Liquid enters a small centrifugal pump through this rear closure, which must turn it from a vertical inlet into the impeller's eye. One per pump, 500 a year.

Datum: shaft axis, z from the pump's rear face, y up. The PA6-GF30 barrel begins at z 10.5, 28.9 mm across, with a mouth to be closed permanently. As moulded, the mouth is 24.2 mm across for its first 0.4 mm, to trap flash, then 22.9 mm to z 11.4, and narrows to 22.2 mm by z 11.7. Impeller vanes begin at z 13.1; their inner ends are at 3.6 mm radius.

The inlet rises at z 5.5 through a rubber collar that grips an 8 mm stem. The collar's upper lip, inside the tank, ends at y 24. The pump hangs there, 2.2 N in a hard climb. A strainer's soft stem, 4.8 mm across and 5 mm long, is pushed in from above, and must sit no higher than y 25.5.

Flow is about 1 litre a minute, pressure 1.1 bar. Water-mixed crop chemicals.

The cover has to become one with a PA6-GF30 barrel, so it is moulded in the same material and welded by ultrasound. Its spigot, 22.8 mm across, enters freely to z 11.4. From there it is 0.3 mm a side too big for the 22.2 mm bore, and melts its way in until the flange seats on the barrel and the spigot ends at z 12.5. At 1.1 bar the push is about 45 N, and a weld 1.1 mm long round the spigot sees 0.6 MPa.

The inlet's 4.5 mm bore carries a litre a minute at 1 m/s and grips the strainer's 4.8 mm stem. It meets the eye, a tapered passage of 5.6 to 6 mm, at a right angle. Both are formed by plain pins, the inlet's on a slide.

The 8 mm stem ends in a barb, 9.6 mm wide at y 24 and tapering up to y 25.5, which snaps over the collar's lip and hangs the pump.

A solid cover would be 12.5 mm thick and would sink. I core out its rear face round the inlet's duct, leaving a 2 mm rim and 4 mm over the chamber. Inside corners have 1.2 mm radii.

The part in FreeCAD (millimetres):

```python
"""Pump cover. Its rear face is cored out round the inlet's duct, with all inside corners rounded."""

import math
import FreeCAD as App
import Part
from FreeCAD import Vector

DRAFT = 1
SEAT_DRAFT = 0.6
PUMP_D = 29
INLET_AT, INLET_D, INLET_BORE, INLET_TOP = 5.5, 8, 4.5, 25.5
INLET_BARB = (9.6, 1.5)
COVER_L = 10.5
CHAMBER_D = 22
CHAMBER_FROM = 12.5
SHEAR = 0.3
EYE = (2.8, 3, 9.5)  # the passage to the impeller's eye: radii and depth
OUTLET_AT = 16
COVER_WALL, COVER_FILLET, DUCT_W, DUCT_SUNK, DUCT_CORNER = 2, 1.2, 9.4, 1.4, 2.5  # the pocket in the pump's rear face, and the inlet's duct in it
Y, Z = Vector(0, 1, 0), Vector(0, 0, 1)


def tan(degrees):
    return math.tan(math.radians(degrees))


def half_section(*points):
    """A closed outline of (radius, z) to revolve about Z."""
    corners = [Vector(x, 0, z) for x, z in points]
    return Part.Face(Part.makePolygon(corners + corners[:1]))


def barrel_radius(z):
    """The pump's outside, which draws away from the plane of its outlet."""
    return PUMP_D / 2 - abs(z - OUTLET_AT) * tan(SEAT_DRAFT)


def slot(length, radius, z):
    """A slot's outline at height z, its ends centred on the Z axis and at length along Y."""
    a, b = Vector(radius, 0, z), Vector(radius, length, z)
    c, d = Vector(-radius, length, z), Vector(-radius, 0, z)
    return Part.Wire([
        Part.LineSegment(a, b).toShape(),
        Part.Arc(b, Vector(0, length + radius, z), c).toShape(),
        Part.LineSegment(c, d).toShape(),
        Part.Arc(d, Vector(0, -radius, z), a).toShape(),
    ])


PUMP_INLET = Vector(0, 0, INLET_AT)
CHAMBER_MOUTH = CHAMBER_D / 2 + 0.1

r, floor, ring, barb = barrel_radius(COVER_L), COVER_L - COVER_WALL, CHAMBER_MOUTH + SHEAR, INLET_TOP - INLET_BARB[1]

duct_bottom = DUCT_W / 2 - (COVER_L - DUCT_SUNK) * tan(DRAFT)
duct = Part.makeLoft([slot(r, DUCT_W / 2, COVER_L), slot(r, duct_bottom, DUCT_SUNK)], True, True)
duct = duct.makeFillet(DUCT_CORNER, [e for e in duct.Edges if e.CenterOfMass.z < DUCT_SUNK + 0.01])

pocket = Part.makeCone(r - COVER_WALL, r - COVER_WALL - 0.2, floor)
pocket.rotate(Vector(0, 0, 0), Z, -90)  # keeps the seam away from the duct
pocket = pocket.cut(duct).removeSplitter()
on_floor = [e for e in pocket.Edges if e.CenterOfMass.z > floor - 0.01]
along_duct = [e for e in pocket.Edges if r / 2 < e.CenterOfMass.y < r and 1 < e.CenterOfMass.z < floor - 1]
pocket = pocket.makeFillet(COVER_FILLET, on_floor + along_duct)

cover = half_section((0, 0), (r - 0.1, 0), (r + 0.05, INLET_AT), (r - 0.05, COVER_L), (ring, COVER_L), (ring, CHAMBER_FROM), (0, CHAMBER_FROM)).revolve(Vector(0, 0, 0), Z, 360)
cover = cover.cut(pocket)
cover = cover.fuse(Part.makeCylinder(INLET_D / 2, barb, PUMP_INLET, Y))
cover = cover.fuse(Part.makeCone(INLET_BARB[0] / 2, INLET_D / 2 - 0.5, INLET_BARB[1], PUMP_INLET + Y * barb, Y))
cover = cover.removeSplitter()
cover = cover.cut(Part.makeCylinder(INLET_BORE / 2, INLET_TOP, PUMP_INLET, Y))
cover = cover.cut(Part.makeCone(*EYE, Vector(0, 0, CHAMBER_FROM - EYE[2])))

result = cover.removeSplitter()
Part.show(result)
```
